Where a limp 2 mm silicone catheter leaves its hard coupling, something must close round the joint and support the soft tail while it is cast there.

Take the coupling's shoulder as zero; it is 2.5 mm across. From it runs a neck of 2.05 mm, with a 2.2 mm barb at 0.7 mm that tapers to 1.8 mm at 1.4 mm. A groove along the neck, 0.4 mm wide, lets the air out behind the shoulder as the tail is cast. A thin anchor prong of 1.1 mm continues to 5.4 mm, with a 1.4 mm barb of its own at 4.2 mm. The 2 mm tail starts at 1.4 mm and must cure fast to your piece.

All of it passes a 3 mm bore. The technician wants to see the tail fill. The joint sees 0.5 N of pull, carried mainly by the prong. 30 a year.

Clear silicone tube does this with one square cut. The tail's silicone cures to it, the fill can be seen, and thirty pieces a year need no mould.

The bore is 2 mm, the same as the tail, so it forms the tail's outside as it is cast. It also stretches over the 2.05 mm neck and the 2.2 mm barb, and so holds before anything is cast.

The outside is 2.5 mm, flush with the shoulder. Over the barb the tube swells to about √(2.2² + 2.5² − 2²) = 2.7 mm, which still passes 3 mm.

It is 7.4 mm long: 1.4 mm on the neck and 6 mm over the tail. It thus ends 2 mm beyond the prong, and the free rod does not start bending right at the prong's hard tip.

The part in CadQuery (millimetres):

```python
"""Sleeve. Clear silicone tube on the coupling's neck. The tail cures fast to its bore, and cannot spread over the prong's barb."""

import cadquery as cq

BODY_D = 2
NECK_L = 1.4
SLEEVE_D, SLEEVE_LAP = 2.5, 6
SLEEVE_L = NECK_L + SLEEVE_LAP

sleeve = (
    cq.Workplane("YZ")
    .circle(SLEEVE_D / 2)
    .circle(BODY_D / 2)
    .extrude(SLEEVE_L)
)

result = sleeve
```
